A gearmotor steers a 5 t wheel by rolling this pinion round a fixed toothed ring. Heights are from the shoulder on the reducer's shaft.

The ring has 140 teeth of module 3 at 20°, from 11 to 61 mm, and its centre is 246 mm away. The shaft has a DIN 5480 spline, 32 × 1.25 × 24, up to 51 mm, with an M8 thread in its end. A Ø48 cap, 6 mm thick with a 1.5 mm pilot, is screwed there and has to clamp the pinion against the shoulder. The vehicle's underside is at 71 mm.

Torque is 283 N·m rated and 566 N·m at peak, reversing often, with the wheel standing still under load. The mesh is open to hall dust and greased by hand. 200 a year.

The centre distance asks for 2 × 246 / 3 − 140 = 24 teeth, Ø78 over the tips. They run from 11 mm, level with the ring's lower edge, up to 53 mm. Over that 42 mm, the peak tooth force of 566 / 0.036 = 15.7 kN bends them at about 370 MPa. With dust and poor lubrication as well, they need a hard skin: 42CrMo4, with the teeth induction hardened.

Below the teeth a plain Ø48 neck stands on the reducer's shoulder. The whole pinion is 53 mm long, 2 mm more than the spline, so the cap presses on the pinion and not on the shaft's end.

The spline is broached through the bore, Ø29.5 at its tips. At peak its flanks bear under 30 MPa if all share. The tooth roots lie at Ø64.5, which leaves 16 mm of wall round the spline. The blank is turned from bar, and the teeth are hobbed.

The model, in build123d:

```python
"""Steering pinion."""

import math
from build123d import *

LEAD_IN, EDGE = 0.5, 1
PRESSURE_ANGLE, BACKLASH = 20, 0.05  # each gear's teeth are thinner by this share of the module
MOUNT_Z = 590
STEER_MODULE = 3
PINION_TEETH = 24
RING_H = 60
RING_Z = MOUNT_Z - RING_H
PINION_Z = 519
PINION_H = 53
OUTPUT_MODULE = 1.25
OUTPUT_TEETH = 24
OUTPUT_D = 32
OUTPUT_FLANK_ANGLE = 30
PINION_BORE = OUTPUT_D - 2 * OUTPUT_MODULE
PINION_OUT = (0, (48, RING_Z - PINION_Z), (STEER_MODULE * (PINION_TEETH + 2), PINION_H))
PINION_IN = (0, (PINION_BORE, PINION_H))


def polar(r, angle):
    return r * math.cos(math.radians(angle)), r * math.sin(math.radians(angle))


def angles(count, start=0):
    return [start + 360 * k / count for k in range(count)]


def corners(steps, edge=LEAD_IN, inside=False, cones=None):
    """The (diameter, z) corners of a stepped shaft or bore, with every outside edge chamfered; a step in cones begins with a lead-in: (first diameter, length)."""
    z, rows = steps[0], steps[1:]
    into = 1 if inside else -1
    points = []
    for k, (d, end) in enumerate(rows):
        before, after = [edge if not 0 <= n < len(rows) else min(edge, max(into * (rows[n][0] - d) / 2, 0)) for n in (k - 1, k + 1)]
        first, length = (cones or {}).get(d, (d + 2 * into * before, before))
        for point in ((first, z), (d, z + length), (d, end - after), (d + 2 * into * after, end)):
            if not points or math.dist(point, points[-1]) > 1e-6:
                points.append(point)
        z = end
    return points


def section(points):
    """A half section through (diameter, z) corners, to be revolved about Z."""
    return Face(Wire.make_polygon([(d / 2, 0, z) for d, z in points]))


def half_section(outside, inside=None, edge=LEAD_IN, cones=None):
    """The half section of a turned piece between its outside steps and its bore."""
    bore = corners(inside, edge, True, cones) if inside else [(0, outside[0]), (0, outside[-1][1])]
    return section(corners(outside, edge, cones=cones) + bore[::-1])


def flank(module, teeth, thin, low, high, angle=PRESSURE_ANGLE):
    """(radius, half the tooth's angle) along an involute flank between two radii."""
    alpha = math.radians(angle)
    pitch_r = module * teeth / 2
    base = pitch_r * math.cos(alpha)
    half = (math.pi * module / 2 - thin) / (2 * pitch_r) + math.tan(alpha) - alpha
    start = max(low, base)
    radii = [start + (high - start) * (k / 4) ** 1.5 for k in range(5)]
    points = [(r, math.degrees(half - math.tan(math.acos(base / r)) + math.acos(base / r))) for r in radii]
    return [(low, points[0][1])] * (low < base) + points


def toothed(teeth, points):
    """A gear's outline from one flank, with a tooth on +X."""
    edges = []
    (root, foot), (tip, land) = points[0], points[-1]
    for a in angles(teeth):
        rise, fall = ([Vector(*polar(r, a + side * half)) for r, half in points] for side in (-1, 1))
        curves = [[Edge.make_line(*side[:2]), Edge.make_spline(side[1:])] if len(side) > 5 else [Edge.make_spline(side)] for side in (rise, fall)]
        edges += [*curves[0], Edge.make_three_point_arc(rise[-1], polar(tip, a), fall[-1]), *curves[1][::-1],
                  Edge.make_three_point_arc(fall[0], polar(root, a + 180 / teeth), polar(root, a + 360 / teeth - foot))]
    return Face(Wire(edges))


def spur(module, teeth, thin=None):
    """An external gear, its teeth drawn on past the blank's rim."""
    r = module * teeth / 2
    return toothed(teeth, flank(module, teeth, thin or BACKLASH * module, r - 1.25 * module, r + module + 0.2))


OUTPUT_THICK = (OUTPUT_D - OUTPUT_MODULE * (OUTPUT_TEETH + 1.1)) * math.tan(math.radians(OUTPUT_FLANK_ANGLE))  # what the profile shift adds to a tooth
PINION_FLANK = flank(OUTPUT_MODULE, OUTPUT_TEETH, -OUTPUT_THICK, PINION_BORE / 2 - 0.2, OUTPUT_D / 2, OUTPUT_FLANK_ANGLE)

with BuildPart() as pinion:
    revolve(half_section(PINION_OUT, PINION_IN, EDGE), Axis.Z)
    extrude(toothed(OUTPUT_TEETH, PINION_FLANK), PINION_H, dir=(0, 0, 1), mode=Mode.SUBTRACT)
    extrude(spur(STEER_MODULE, PINION_TEETH), PINION_H, dir=(0, 0, 1), mode=Mode.INTERSECT)

result = pinion.part
```
